Inside the round steel silencer of a 185 kW diesel, one wall must part the inlet chamber from the outlet chamber, so that exhaust can cross only through a single tube; one per set, 300 a year. The shell is rolled sheet with a bore of 356 mm, and the tube, 127 mm outside, runs parallel to it with its axis 85 mm below the shell's; neither is machined, and the wall is joined to the tube first and then slid with it into the shell. The gas leaves the engine's manifold at up to 550 °C, and the exhaust's whole back pressure of about 0.07 bar may act on the wall.

The wall needs to be tight in the end, yet slide into a shell that is never quite round. It is therefore a flat disc of 354.5 mm, 1.5 mm smaller than the bore, and its hole of 128.3 mm is 1.3 mm larger than the tube. Cut to the nominal sizes, it would jam on raw stock. Welding closes both gaps.

Disc and tube each rest on the lower side of their openings. To bring the tube's axis to 85 mm below the shell's, the hole is cut 83.6 mm below the disc's own centre. Under the hole 29.5 mm of steel remain.

The disc is 3 mm S235, cut by laser. Plain steel like the shell's expands at the same rate, so the two don't strain each other once they are equally hot. While the engine warms up, the wall has gas on both faces and the shell on one only; each 100 °C that the wall is ahead makes it grow about 0.4 mm more across than the shell, and the weld has to bear that at every start. The load is small: 0.007 MPa on about 85,800 mm² is 600 N, carried by the weld all round. Flanges or beads would add work, and the disc has none.

The model, in FreeCAD:

```python
"""Silencer outlet baffle."""

import FreeCAD as App
import Part
from FreeCAD import Vector

TANK_T = 3
TUBE_PLAY = 1.3
ROLLED_PLAY = 1.5
EXHAUST_D = 127
EXHAUST_T = 2
SILENCER_D = 360
SILENCER_TUBE_D = EXHAUST_D
SILENCER_TUBE_DZ = 85


def rod(d, start, end, at=(0, 0)):
    x, z = at
    return Part.makeCylinder(d / 2, end - start, Vector(x, start, z), Vector(0, 1, 0))


SILENCER_BORE = SILENCER_D - 2 * EXHAUST_T
tubes = [(0, -SILENCER_TUBE_DZ)]

part = rod(SILENCER_BORE - ROLLED_PLAY, -TANK_T / 2, TANK_T / 2, (0, -ROLLED_PLAY / 2))
for x, z in tubes:
    part = part.cut(rod(SILENCER_TUBE_D + TUBE_PLAY, -TANK_T, TANK_T, (x, z + TUBE_PLAY / 2)))

result = part
Part.show(result)
```
